Three idler gears carry the load between the sun and the fixed ring of a 10:1 reducer. Design one, measured from its mid-plane.

- Sun: 12 teeth, left hand, shift +0.55. Ring: 108 teeth, right hand, shift -0.55. Both have normal module 0.5, 20° and helix 13°, and are 11 wide. The centre distance to the sun is 15.39.
- The next planet's centre is 26.66 away.
- It runs on a needle cage, 10 × 14 × 13, with no outer ring supplied.
- Thrust washers, 17 across, stand 13.2 apart.
- Each mesh carries 300 N, three times that in a stop. The helix adds a tilting moment of 1.7 N m at rated load.
- Speed on its pin: 675 rpm, 1,350 peak.
- Tooth play should be near 0.01 mm a mesh.
- Greased for life; 3,600 a year.

Sun and ring leave room for 48 right-hand teeth with a shift of -0.55. Their tips reach 25.1 mm, so neighbours pass with 1.6 mm between them.

The needles run directly in the bore, so teeth and raceway both need a hard skin over a tough core. The gear is turned from 16MnCr5, hobbed, case-hardened and polished; the 14 mm bore and the faces are then ground true to the teeth. About 4.4 mm of steel lies between bore and tooth roots.

The tilting moment asks for long needles, not wide teeth. The teeth are 10 mm wide, inside their partners' 11 mm, while an 18 mm hub runs on to 13 mm. It also gives the washers a flat face.

Teeth are finished 0.01 mm thin. At the 15.39 mm orbit that costs 2.2 arcmin of output backlash. Polishing doesn't take out all that hardening moves, so planets are also finished 0.02 and 0.03 mm thin, and all are rolled against a master. Each reducer gets the thickest set that turns without a tight spot; the thinner sets miss the wanted play and cost 4.5 and 6.7 arcmin.

CAD program (build123d, mm):

```python
"""Planet."""

import math
from build123d import *

EDGE = 0.3  # broken edges
MODULE = 0.5  # normal, DIN 780
PRESSURE_ANGLE = 20
HELIX = 13  # sun left hand, planets and ring right hand
SUN_TEETH = 12
PLANET_TEETH = 48
RING_TEETH = SUN_TEETH + 2 * PLANET_TEETH
SHIFT = 0.55  # plus on the sun, for a thick root; minus on planets and ring
BACKLASH = 0.01  # off the planets' teeth
RING_STUB = 0.2 * MODULE  # off the ring's tips, so that they miss the planets' root fillets
TIP_CLEARANCE = 0.25 * MODULE
OVERSIZE = 0.5  # by which a gear's blank stands over the tips, and its toothing over the faces
PLANET_FACE = 10
PLANET_HUB_D, PLANET_W = 18, 13  # wider than the teeth, for needles long enough to bear the helix's tilt
FACE_MODULE = MODULE / math.cos(math.radians(HELIX))
PLANET_TIP_D = FACE_MODULE * PLANET_TEETH + 2 * MODULE * (1 - SHIFT)
SUN_LEAD, PLANET_LEAD, RING_LEAD = (hand * math.pi * FACE_MODULE * teeth / math.tan(math.radians(HELIX)) for hand, teeth in ((-1, SUN_TEETH), (1, PLANET_TEETH), (1, RING_TEETH)))
NEEDLE_OD = 14


def polar(radius, angle):
    return radius * math.cos(math.radians(angle)), radius * math.sin(math.radians(angle))


def chamfered(corners):
    """An outline of (diameter, z) or (diameter, z, chamfer) corners, as (radius, z) points."""
    plain, points = [Vector(c[0] / 2, c[1]) for c in corners], []
    for k, (corner, here) in enumerate(zip(corners, plain)):
        neighbours = (plain[k - 1], plain[(k + 1) % len(plain)])
        points += [here + (other - here).normalized() * corner[2] for other in neighbours] if len(corner) > 2 else [here]
    return [(p.X, p.Y) for p in points]


def half_section(*corners):
    """The sketch that a round piece is revolved from."""
    with BuildSketch(Plane.XZ) as section:
        with BuildLine():
            Polyline(*chamfered(corners), close=True)
        make_face()
    return section.sketch


def half_tooth(teeth, shift, r, thinning=0.0):
    """The angle from the middle of a tooth to its involute flank at the radius r."""
    pitch_r = FACE_MODULE * teeth / 2
    face_angle = math.atan(math.tan(math.radians(PRESSURE_ANGLE)) / math.cos(math.radians(HELIX)))
    thickness = FACE_MODULE * (math.pi / 2 + 2 * shift * math.tan(math.radians(PRESSURE_ANGLE))) - thinning
    roll = math.acos(min(pitch_r * math.cos(face_angle) / r, 1))
    return math.degrees(thickness / (2 * pitch_r) + math.tan(face_angle) - face_angle - math.tan(roll) + roll)


def tooth_section(teeth, shift, thinning=0.0, inner=False):
    """Involute teeth with round roots, one of them on +x. For an inner gear it is the room inside the teeth."""
    pitch_r = FACE_MODULE * teeth / 2
    low, high = pitch_r + MODULE * (shift - 1) + (RING_STUB if inner else 0), pitch_r + MODULE * (shift + 1)
    crest, root = (high + TIP_CLEARANCE, low) if inner else (high, low - TIP_CLEARANCE)
    flank = [(r, half_tooth(teeth, shift, r, thinning)) for r in (low + (high - low) * k / 6 for k in range(7))]
    step, edges = 360 / teeth, []
    for middle in (k * step for k in range(teeth)):
        rising = [polar(r, middle - half) for r, half in flank]
        falling = [polar(r, middle + half) for r, half in reversed(flank)]
        edges += [Edge.make_spline([Vector(p) for p in rising]), Edge.make_three_point_arc(rising[-1], polar(crest, middle), falling[0]),
                  Edge.make_spline([Vector(p) for p in falling]), Edge.make_three_point_arc(falling[-1], polar(root, middle + step / 2), polar(low, middle + step - flank[0][1]))]
    return Face(Wire(edges))


def helical(section, middle, width, lead, turn=0.0):
    """The section twisted along its helix; at the height middle it stands turned by turn."""
    twist = 360 * width / lead
    start = section.moved(Location((0, 0, middle - width / 2), (0, 0, turn - twist / 2)))
    return Solid.extrude_linear_with_rotation(start, (0, 0, middle - width / 2), (0, 0, width), twist)


half, face, blank_d = PLANET_W / 2, PLANET_FACE / 2, PLANET_TIP_D + 2 * OVERSIZE
with BuildPart() as planet:
    revolve(half_section(
        (NEEDLE_OD, -half, EDGE), (PLANET_HUB_D, -half, EDGE), (PLANET_HUB_D, -face), (blank_d, -face, OVERSIZE + EDGE),
        (blank_d, face, OVERSIZE + EDGE), (PLANET_HUB_D, face), (PLANET_HUB_D, half, EDGE), (NEEDLE_OD, half, EDGE)), Axis.Z)
    add(helical(tooth_section(PLANET_TEETH, -SHIFT, BACKLASH), 0, PLANET_W + OVERSIZE, PLANET_LEAD, 180 / PLANET_TEETH), mode=Mode.INTERSECT)

result = planet.part
```
